A roller brush, 130 mm across and 1100 long, turns under this cover at the front of a panel-washing robot. The cover is also the head's backbone. Heights are over the glass, x from the middle; the brush axis is at 65.

- Plates close the ends at x ±612 and hold the brush.
- Mount on the rear wall, 78 behind the axis: M6 at x ±35 and ±222 (heights 65, 95) and ±115 (65, 86). A 470 × 8 × 45 bar backs it inside.
- Wiper, rear: ten M4, pitch 133, height 33; no nut can be held.
- Spray bar, front wall, 87 ahead: M4 at x 0, ±276, ±552, height 78.
- M16 water inlet at x 50, from above and behind. 16 mm cable hole at x -584, height 58.
- Clips for hose and cable.
- Whole head 12 kg. No metal under 15.
- 200 a year.

A backbone 1224 mm long should be one piece, so the section is bent from a single 2 mm sheet of 5052: rear wall, sloping shoulder, flat top, second shoulder, front wall. The four corners are rolled to 16 mm inside.

The top lies at 138 mm, which leaves 6 mm over the bristles. The rear wall reaches down to 19 to carry the wiper; the front wall stops at 50. The rear shoulder gives the water inlet a flat seat that faces up and back.

The mount's bar ends at x 235, so 377 mm overhang each side. Half the head, 60 N, put right at the end makes 22.6 N m. The rear wall alone, 102 × 2, would see 6.5 MPa.

The wiper's holes are 5.4 mm for pressed-in nuts. Three rivet holes near each rear corner fix strips that back the end plates' welds. Both lower edges are broken on the router.

The part in CadQuery (millimetres):

```python
"""Hood. z = 0 lies on the glass and x = 0 in the middle; y points forward, and the brush's axis lies at y = 423."""

import cadquery as cq

CLEAR = {3: 3.4, 4: 4.5, 5: 5.5, 6: 6.6}
CLINCH_HOLE = 5.4
RIVET_HOLE = 3.4
SHEET = 2
HOOD_X = 612
HOOD_R = 16
HOOD_REAR, HOOD_FRONT, HOOD_TOP = 345, 510, 138
HOOD = [(HOOD_REAR, 19), (HOOD_REAR, 121), (388, HOOD_TOP), (465, HOOD_TOP), (HOOD_FRONT, 119), (HOOD_FRONT, 50)]
BAR_Z = 33
BAR_SCREWS = 10
BAR_PITCH = 133
CORNER_RIVET_X = 605
CORNER_RIVETS = (65, 80, 95)
SPRAY_Z = 87
SPRAY_BOTTOM = -13
SPRAY_BORE = 9
SPRAY_SCREW_Z = (SPRAY_BOTTOM - SPRAY_BORE / 2) / 2
NOZZLES = 8
NOZZLE_PITCH = 138
BULKHEAD_X = 50
BULKHEAD_THREAD = 16
HOSE_CLIPS, CABLE_CLIPS, CABLE_CLIP_Z, CLIP_STUD, HEAD_GROMMET, GROMMET = (240, 440), (-360, -480), 56, 10, (-584, 58), 16
CLIP_REACH = 12
MOUNT_ROWS = (95, 65)
FORK_SCREW_X = 35
BRACKET_SCREW_X = 222
SPRING_X = 115
LEDGE_ROWS = (86, 65)

SHOULDER = cq.Plane(
    origin=(0, (HOOD[1][0] + HOOD[2][0]) / 2, (HOOD[1][1] + HOOD[2][1]) / 2),
    xDir=(1, 0, 0),
    normal=(0, HOOD[1][1] - HOOD[2][1], HOOD[2][0] - HOOD[1][0]),
)  # the hood's rear shoulder


def mount_screws():
    return [(side * x, z) for x, rows in ((FORK_SCREW_X, MOUNT_ROWS), (SPRING_X, LEDGE_ROWS), (BRACKET_SCREW_X, MOUNT_ROWS)) for side in (1, -1) for z in rows]


def bar_screws():
    return [(k - (BAR_SCREWS - 1) / 2) * BAR_PITCH for k in range(BAR_SCREWS)]


def spray_screws():
    """Midway in every second gap between nozzles, and beyond the last one at each end."""
    return [(2 * k - NOZZLES / 2) * NOZZLE_PITCH for k in range(NOZZLES // 2 + 1)]


def corner_rivets():
    return [(side * CORNER_RIVET_X, z) for side in (1, -1) for z in CORNER_RIVETS]


def cable_studs():
    return [(x, CABLE_CLIP_Z + CLIP_REACH) for x in CABLE_CLIPS]


# the bent sheet, open below and at both ends
bottom, front_edge = HOOD[0][1], HOOD[-1][1]
hood = (
    cq.Workplane("YZ", origin=(-HOOD_X, 0, 0))
    .polyline(HOOD[:-1] + [(HOOD_FRONT, bottom)])
    .close()
    .extrude(2 * HOOD_X)
    .edges("|X and (not <Z)")
    .fillet(HOOD_R + SHEET)
    .faces("<Z or <X or >X")
    .shell(-SHEET)
)

# the front ends higher than the rear
hood = hood.cut(
    cq.Workplane("XY", origin=(0, HOOD_FRONT, bottom - 1))
    .box(2 * HOOD_X + 2, 4 * SHEET, front_edge - bottom + 1, centered=(True, True, False))
)

# holes in the rear
hood = hood.copyWorkplane(cq.Workplane("XZ", origin=(0, HOOD_REAR, 0)))
for diameter, places in ((CLINCH_HOLE, [(x, BAR_Z) for x in bar_screws()]), (CLEAR[6], mount_screws()), (GROMMET, [HEAD_GROMMET]),
                         (RIVET_HOLE, corner_rivets()), (4, cable_studs())):
    hood = hood.pushPoints(places).circle(diameter / 2).cutBlind(-SHEET)

# holes in the shoulder
hood = (
    hood.copyWorkplane(cq.Workplane(SHOULDER))
    .pushPoints([(BULKHEAD_X, 0)])
    .circle((BULKHEAD_THREAD + 0.5) / 2)
    .cutBlind(-SHEET)
    .pushPoints([(x, CLIP_STUD) for x in HOSE_CLIPS])
    .circle(4 / 2)
    .cutBlind(-SHEET)
)

# holes in the front
hood = (
    hood.copyWorkplane(cq.Workplane("XZ", origin=(0, HOOD_FRONT, 0)))
    .pushPoints([(x, SPRAY_Z + SPRAY_SCREW_Z) for x in spray_screws()])
    .circle(CLEAR[4] / 2)
    .cutBlind(SHEET)
)

result = hood
```
